At the end of a robot arm, a force sensor sits between the last joint and the tool. This part carries the sensor and shields it. z runs from the joint's end face toward the tool.

- Joint: a spigot 75.9 mm across and 11 mm long, held by six radial M3 at z = 5.5. A rubber band covers their heads over the first 10 mm.
- Sensor: 78 mm across, from z = 22 to 42, on four M4 on a 60 mm circle. Its lead leaves at the middle, toward the joint.
- A socket, 10 mm across, sticks out of the sensor's side at z = 32, in line with one of the four M4.
- The tool flange, 81 mm across, starts at z = 42. It must never touch this part, or the reading is false.
- Loads: 10 kg at the tool; 54 N m from the joint.
- Room: 92 mm across. Rain.
- 20 a year.

All force must pass through the sensor, so this part holds it from behind only. A 4 mm web at z = 18 to 22 carries the four screws, and a 24 mm hole in it passes the lead.

Past the web, a skirt surrounds the sensor with 2 mm of air. It runs on to z = 47, 5 mm over the tool flange, with a gap of 0.5 mm. That keeps most rain out without contact.

Everything is round, so it is turned from 6061 bar, 90 mm across, and then drilled. The skirt's wall is 4 mm.

On the joint's side a 76 mm bore takes the spigot. At 54 N m each of the six M3 screws carries 54 / 0.038 / 6 = 237 N. Their heads are countersunk, and the first 10 mm are turned down to 83.6 mm as the rubber band's seat. An 11 mm hole in the side lets the socket through untouched.

The part in CadQuery (millimetres):

```python
"""Sensor housing. Here z runs the other way: 0 at the joint's end face, and negative toward the tool."""

import cadquery as cq

SCREW_IN = 5.5
BAND_T = 1.2
SENSOR_WEB, SENSOR_H = 22, 20

branch_d, band = 86, 10
m, screws = 3, 6
socket = branch_d - 10
CLEAR = {3: 3.4, 4: 4.5}

# Bore with a lead-in, seat of the flat ring, and the countersunk holes that this covers.
r, seat = socket / 2, branch_d / 2 - BAND_T
housing = (
    cq.Workplane("XZ")
    .polyline([
        (r + 0.4, 0), (seat, 0), (seat, -band), (42.5, -band), (45, -band - 2.5),
        (45, -46), (44, -47), (41, -47), (41, -SENSOR_WEB), (12, -SENSOR_WEB),
        (12, 4 - SENSOR_WEB), (r, 4 - SENSOR_WEB), (r, -0.4),
    ])
    .close()
    .revolve(360, (0, 0, 0), (0, 1, 0))
)

head = 1.12 * m
screw_r = seat - 0.25
junction_screw = (
    cq.Workplane("XZ", origin=(0, 0, -SCREW_IN))
    .polyline([
        (screw_r - 5, 0), (screw_r - 5, CLEAR[m] / 2),
        (screw_r - head + CLEAR[m] / 2, CLEAR[m] / 2),
        (screw_r + 1, head + 1), (screw_r + 1, 0),
    ])
    .close()
    .revolve(360, (0, 0, 0), (1, 0, 0))
)
for k in range(screws):
    angle = (k + 0.5) * 360 / screws
    housing = housing.cut(junction_screw.rotate((0, 0, 0), (0, 0, 1), angle))

sensor_back = (
    cq.Workplane("XY", origin=(0, 0, -SENSOR_WEB))
    .polarArray(30, 0, 360, 4)
    .circle(CLEAR[4] / 2)
    .extrude(4)
)
tool_socket = (
    cq.Workplane("XZ", origin=(0, -39, -SENSOR_WEB - SENSOR_H / 2))
    .circle(11 / 2)
    .extrude(7)
)

result = housing.cut(sensor_back).cut(tool_socket)
```
